- Front panel of the standing surface of a home strength trainer, used indoors; 1,000 a year.
- Datum: floor, centreline and front line of the frame.
- Two rails lie on the panel, undersides 17 mm above the floor, centred 590 mm each side. Each is held by two M10 bolts, 154 and 274 mm behind the front line, into weld nuts with 12.5 mm pilots under the panel.
- Two cross ribs, 30 wide and 14 mm high (1.5 mm wall), are welded underneath.
- The next panel starts 300.5 mm behind the front line.
- A levelling foot on each rail fills 43.5 mm either side of the rail's centre, back to 73 mm. The feet can lift everything 8 mm off the floor.
- Load: a 150 kg user anywhere on the panel.

The panel must span 1,180 mm between bolts when lifted, and lie flat on the floor otherwise. It is 3 mm S235 sheet, laser cut, folded on a press brake and powder coated.

Both long edges fold down the full 17 mm, so they reach the floor with the ribs and stiffen the panel. With the ribs it has about 26,000 mm⁴. A 1,500 N load at mid-span would sag it 9 mm, so it touches the floor at 8 mm, with about 195 MPa in the steel against a yield of 235.

It is 1,220 mm wide and 299 mm deep, which leaves a 1 mm gap to the next panel. Notches at the front corners clear the feet by about 2.5 mm at the sides and 3 mm behind. Four 12.5 mm holes locate the weld nuts.

The model, in CadQuery:

```python
"""Front deck. Origin on the floor and the centreline, 1,374 mm behind the front line; y points to the rear."""

import cadquery as cq

NOSE = 40  # half the rail's width
DECK_T, DECK_TOP, DECK_W, DECK_GAP = 3, 17, 1220, 1
DECK_EDGES = (-1374, -1074, -644, -214)
RAIL_X = 590
DECK_BOLT_Y = (-1220, -1100, -990, -715, -624)
PILOT_HOLE = 12.5
FOOT_NOSE = 40
FOOT_SOCKET = 33
FOOT_WALL = 3
PM = (-1, 1)


def deck(k):
    front, back = DECK_EDGES[k] + DECK_GAP / 2, DECK_EDGES[k + 1] - DECK_GAP / 2
    sheet = (
        cq.Workplane("XY", origin=(0, front, 0))
        .box(DECK_W, back - front, DECK_TOP, centered=(True, False, False))
        .edges("|X and >Z")
        .fillet(2 * DECK_T)
    )
    inside = (
        cq.Workplane("XY", origin=(0, front + DECK_T, 0))
        .box(DECK_W, back - front - 2 * DECK_T, DECK_TOP - DECK_T, centered=(True, False, False))
        .edges("|X and >Z")
        .fillet(DECK_T)
    )
    bolts = (
        cq.Workplane("XY")
        .pushPoints([(side * RAIL_X, y) for side in PM for y in DECK_BOLT_Y if front < y < back])
        .circle(PILOT_HOLE / 2)
        .extrude(DECK_TOP)
    )
    return sheet.cut(inside).cut(bolts)


notches = (
    cq.Workplane("XY")
    .pushPoints([(k * RAIL_X, DECK_EDGES[0]) for k in PM])
    .rect(2 * (NOSE + 2 * FOOT_WALL), 2 * (FOOT_NOSE + FOOT_SOCKET + FOOT_WALL))
    .extrude(DECK_TOP)
    .edges("|Z")
    .fillet(DECK_T)
)

result = deck(0).cut(notches)
```
